A planet carrier floats endwise in a track gearbox and must not rub on the cover. Design the ring that goes between them. Take the cover's flat inner face as zero.

- Cover: nickel-plated iron.
- Pad pressed into the cover's centre: shank 20 mm, then a 26 mm head whose underside stands at 2.2 mm. The ring is put on before the pad goes in, and the head must hold it when the cover is taken off.
- Carrier: bare ductile iron, its face at 2.6 mm in mid-float. It should be able to move 0.6 mm toward the cover. The face has a 39 mm hole in the middle and three 20 mm pin bores on a 36 mm radius.

The carrier turns at 400 rpm and the cover at 120 rpm the other way. Spur gears give no steady thrust, so the ring sees only weight on slopes and knocks. It is splashed with gear oil. We need 600 a year.

Bare iron on plated iron at 400 + 120 = 520 rpm could scuff, so the ring is phosphor bronze, which runs well against both faces and is the cheap part to replace.

It is a plain flat washer, laser-cut from 2 mm sheet and tumbled to take off the burr. At 600 a year that needs no press tool. The stock thickness leaves the carrier its 0.6 mm, and 0.2 mm under the pad's head, so the ring can creep round and wear evenly.

The 21 mm bore turns freely on the 20 mm shank, while the 26 mm head still overlaps it by 2.5 mm each side. The outside is 52 mm. The carrier's pin bores begin at 36 - 10 = 26 mm from the axis, so the ring ends level with them and bears on unbroken iron. Inward, the contact reaches to the 39 mm hole, which makes a band 6.5 mm wide.

The part in FreeCAD (millimetres):

```python
"""Cover thrust ring."""

import FreeCAD as App
import Part
from FreeCAD import Vector

RING_T = 2
COVER_RING = (21, 52)


def ring(bore, outside, width):
    return Part.makeCylinder(outside / 2, width).cut(Part.makeCylinder(bore / 2, width))


result = ring(*COVER_RING, RING_T)
Part.show(result)
```
